Wanted, 2 a year: the bracket from which a robot's right arm hangs. It also closes the top of the gearbox that twists the arm.

Datum: that gearbox's wheel middle; x toward the body, y rearward, z up.
- Gearbox top at z = 18, outline x = −38 to 49, y = −38 to 46, with the corner at (−38, −38) rounded to a radius of 37 mm, bore 54 mm. Pilots for 3.5 mm screws at (x, y) = (−32.5, 0), (−3, −32.5), (18, −32.5), (−27, 37).
- Teeth end at z = 7. Bearing 6806 (30 × 42 × 7) at z = 8 to 15. A 24 mm worm lies along y at x = 34.
- Angle sensor 13 mm square, 5 thick, face at z = 18, shaft down, screws at x = ±9.5. It must be reachable from above.
- Shoulder hub: axis along x at z = 33, shoulder at x = 49, a 21.8 mm hexagon standing 5.7 proud with corners up and down, three 3.5 mm screw pilots on radius 7, 120° apart, one of them straight above the axis.

The hub drives the arm with up to 12 N·m. Held out sideways, the arm bends the bracket with 9 N·m.

The bracket is an upright wall on the shoulder hub and a level plate on the gearbox, with the whole arm's moment going round the corner between them. Sintered PA12 makes wall, plate and bearing seat in one, almost equally strong in all directions.

The wall is 11 mm thick and 56 wide. A hexagonal socket, 22 mm across flats and 5.7 deep, takes the torque, so the three screws only clamp. Across the socket the 9 N·m gives about 12 MPa.

Two arched ribs, 8 mm thick, run from the wall over to the plate's far side and brace the corner. The foot of the front one's outer arch overhangs the plate's round corner by up to 7.5 mm; its inner arch lands wholly on the plate. A crown joins them; two 9.5 mm holes in it let a driver reach the sensor's screws.

The plate is 5 mm thick. Below it a 53.8 mm spigot centres the bracket in the gearbox and holds the bearing in a 41.96 mm seat. It ends 1.5 mm from the teeth and is relieved for the worm.

The model, in build123d:

```python
"""Right yoke."""

import math
from collections import namedtuple
from build123d import *

X, Y, Z, O = Vector(1, 0, 0), Vector(0, 1, 0), Vector(0, 0, 1), Vector(0, 0, 0)
ADD, CUT, KEEP = Mode.ADD, Mode.SUBTRACT, Mode.INTERSECT
FAR = 400  # a cut that runs right through
ROLL_Z = 1134
LIFT_X, LIFT_Z = 155, 281  # middle of the forward lift wheel, from the roll axis
ARM_X = 235
TWIST_Z = 1382
SLIP = 0.2  # play of a printed spigot
TIGHT = 0.04  # a bearing is a light push fit in its printed seat and on its printed hub, and can be pushed out again
LEAD_IN = 0.5
PILOT = {2.2: 1.8, 2.9: 2.3, 3.5: 2.8, 4.2: 3.3}  # thread-forming screws in nylon
CLEAR = {2.2: 2.6, 2.9: 3.4, 3.5: 4, 4.2: 4.8, 3: 3.4, 4: 4.5, 5: 5.5, 6: 6.6, 8: 9}
Bearing = namedtuple("Bearing", "bore outer wide")
B6806 = Bearing(30, 42, 7)
POT = 13
POT_DEEP = 5
POT_SHAFT = 4
POT_SCREW = 9.5


def frame(origin=O, z=Z, x=None):
    return Plane(origin=origin, z_dir=z) if x is None else Plane(origin=origin, x_dir=x, z_dir=z)


def polar(r, degrees):
    return Vector(r * math.cos(math.radians(degrees)), r * math.sin(math.radians(degrees)), 0)


def both(v):
    return (-v, v)


def rounds(d, way, span, spots=(O,), mode=ADD):
    """A cylinder at each spot; span is measured from the spot along way."""
    with Locations(*[frame(Vector(p) + way * (sum(span) / 2), way).location for p in spots]):
        Cylinder(d / 2, abs(span[1] - span[0]), mode=mode)


def holes(d, way, span, spots=(O,)):
    rounds(d, way, span, spots, CUT)


def turned(profile, way=Z, spots=(O,), mode=ADD):
    """A profile of (radius, height) revolved about way, at each spot."""
    with BuildPart() as form:
        with BuildSketch(Plane.XZ):
            Polygon(*profile, align=None)
        revolve(axis=Axis.Z)
    with Locations(*[frame(p, way).location for p in spots]):
        add(form.part, mode=mode)


def seat(d, way, span, spots=(O,)):
    """A bore from span[0] to its mouth at span[1], with a lead-in."""
    (a, b), r, c = span, d / 2, math.copysign(LEAD_IN, span[1] - span[0])
    turned([(0, a), (r, a), (r, b - c), (r + LEAD_IN, b), (0, b)], way, spots, CUT)


def stub(d, way, span, spots=(O,)):
    """A shaft from span[0] to its chamfered end at span[1]."""
    (a, b), r, c = span, d / 2, math.copysign(LEAD_IN, span[1] - span[0])
    turned([(0, a), (r, a), (r, b - c), (r - LEAD_IN, b), (0, b)], way, spots)


def outline(points):
    """A polygon for the open sketch; a third number rounds that corner."""
    with BuildSketch() as shape:
        Polygon(*[p[:2] for p in points], align=None)
        for r in {p[2] for p in points if len(p) > 2}:
            fillet([v for v in shape.vertices() if any(len(p) > 2 and p[2] == r and math.dist(p[:2], (v.X, v.Y)) < 1e-6 for p in points)], r)
    return shape.sketch


def prism(axis, points, span, mode=ADD, on=Plane.XY):
    """An outline extruded over span along "x" (points are y, z), "y" (x, z) or "z" (x, y)."""
    plane = {"x": Plane.YZ.offset(min(span)), "y": Plane.XZ.offset(-max(span)), "z": Plane.XY.offset(min(span))}[axis]
    plane = Plane(on.location * plane.location)
    extrude(plane * outline(points), abs(span[1] - span[0]), dir=plane.z_dir, mode=mode)


def box_outline(us, vs, r):
    return [(us[0], vs[0], r), (us[1], vs[0], r), (us[1], vs[1], r), (us[0], vs[1], r)]


def pot_screws(on):
    return [on.from_local_coords((x, 0, -POT_DEEP)) for x in both(POT_SCREW)]


def pot_seat(on):
    """A square pocket for a potentiometer whose face lies at on, with the pilots of the two screws that trap it."""
    prism("z", box_outline(both(POT / 2 + 0.1), both(POT / 2 + 0.1), 2), (-POT_DEEP - 1, 0), CUT, on)
    holes(POT_SHAFT + 2, on.z_dir, (0, 3), [on.origin])
    holes(PILOT[2.9], on.z_dir, (-1, 8), pot_screws(on))


MODULE = 2
WORM_PD = 20
WORM_BORE = 25.4
SPLIT = 18  # a lid's face, from the wheel's middle
Stage = namedtuple("Stage", "teeth half out to_worm to_servo mount bearing near floor far lid hexagon deep screw_r")
TWIST = Stage(24, 7, -Z, -X, (Y,), 46, B6806, 8, 20, 8, 23, 22, 6, 7)
LIFT = Stage(28, 7, X, -Z, (Y,), 46, B6806, 20, 30.5, 8, 23, 22, 6, 7)
HUB_PROUD, HUB_ANGLES = 0.5, (60, 180, 300)  # a hub's shoulder beyond its housing; its three screws


def centres(st):
    return (MODULE * st.teeth + WORM_PD) / 2


def chamber(st):
    return MODULE * (st.teeth + 3)


def pot_frame(st):
    return frame(st.out * (POT_DEEP - st.lid), st.out, st.to_worm)


def hub_screws(st, height):
    """The three screws in the end of a hub."""
    return [frame(st.out * height, st.out, st.to_worm).from_local_coords(polar(st.screw_r, a)) for a in HUB_ANGLES]


def hub_cutter(st, way, wall):
    """The hexagon socket and screw holes of a piece that a wheel carries; wall is its thickness over the hub's shoulder."""
    shoulder = st.floor + HUB_PROUD
    with BuildPart() as cutter:
        with BuildSketch(frame(way * shoulder, way, st.to_worm)):
            RegularPolygon(st.hexagon / 2, 6, major_radius=False)
        extrude(amount=st.deep - 0.3)
        rounds(CLEAR[3.5], way, (shoulder, shoulder + wall), hub_screws(st, 0))
    return cutter.part


def lid_plug(st, pot=True):
    """A lid's spigot, which carries the second bearing, and the seat of the joint's potentiometer."""
    b, face = st.bearing, st.half + 1.5
    stub(chamber(st) - SLIP, -st.out, (SPLIT, face))
    holes(WORM_BORE, st.to_servo[0], both(FAR), [st.to_worm * centres(st)])
    seat(b.outer - TIGHT, -st.out, (st.far + b.wide, face))
    holes(b.outer - 4, -st.out, (0, st.far + b.wide + 1 if pot else FAR))
    if pot:
        pot_seat(pot_frame(st))


TWIST_R, TWIST_IN = 38, -49
TWIST_OUTLINE = [(TWIST_IN, -TWIST_R, 6), (TWIST_R, -TWIST_R, TWIST_R - 1), (TWIST_R, TWIST.mount, 10), (TWIST_IN, TWIST.mount)]
TWIST_LID_SCREWS = [Vector(x, y, TWIST.lid) for x, y in ((32.5, 0), (3, -32.5), (-18, -32.5), (27, 37))]
YOKE_WALL, YOKE_RIB = 11, (20, 28)
YOKE_ARC = (-33, 16)  # centre of the yoke's arcs
YOKE_ARCS = ((70, 55), (61, 47), (52, 40), (44, 33))  # the rim, the outer slot's two edges, the inner window
YOKE_HUB = Vector(LIFT_X - ARM_X, 0, ROLL_Z + LIFT_Z - TWIST_Z)


def make_left_yoke():
    """Hangs on the forward lift's hub, and is the lid of the twist drive."""
    (cx, cz), inner, top = YOKE_ARC, TWIST_IN + YOKE_WALL, YOKE_ARC[1] + YOKE_ARCS[0][1]
    with BuildPart() as yoke:
        prism("z", TWIST_OUTLINE, (SPLIT, TWIST.lid))
        prism("x", box_outline(both(YOKE_RIB[1]), (SPLIT, top), 2), (TWIST_IN, inner))
        with BuildSketch(Plane.XZ) as rib:
            with Locations((cx, cz)):
                Ellipse(*YOKE_ARCS[0])
            add(outline([(cx, TWIST.lid), (FAR, TWIST.lid), (FAR, FAR), (cx, FAR)]), mode=KEEP)
            add(outline([(inner, TWIST.lid), (cx, TWIST.lid), (cx, top), (inner, top)]))
        with BuildSketch(Plane.XZ) as slots:
            with Locations((cx, cz)):
                for size, mode in zip(YOKE_ARCS[1:], (ADD, CUT, ADD)):
                    Ellipse(*size, mode=mode)
            add(outline([(cx + 7, TWIST.lid + 2), (FAR, TWIST.lid + 2), (FAR, FAR), (cx + 7, FAR)]), mode=KEEP)
            fillet(slots.vertices(), 2)
        extrude(rib.sketch, YOKE_RIB[1], both=True)
        extrude(slots.sketch, YOKE_RIB[1], both=True, mode=CUT)
        prism("y", [(inner, TWIST.lid), (FAR, TWIST.lid), (FAR, 50), (0, 50), (inner, top - 8)], both(YOKE_RIB[0]), CUT)  # a crown is left between the two ribs
        lid_plug(TWIST)
        holes(9.5, Z, (0, FAR), pot_screws(pot_frame(TWIST)))  # a driver reaches the potentiometer through the crown
        with Locations(YOKE_HUB):
            add(hub_cutter(LIFT, X, YOKE_WALL), mode=CUT)
        holes(CLEAR[3.5], Z, (SPLIT - TWIST.lid, 0), TWIST_LID_SCREWS)
    return yoke.part


part = make_left_yoke()

with BuildPart() as other:
    add(mirror(part, about=Plane.YZ, mode=Mode.PRIVATE))

result = other.part
```
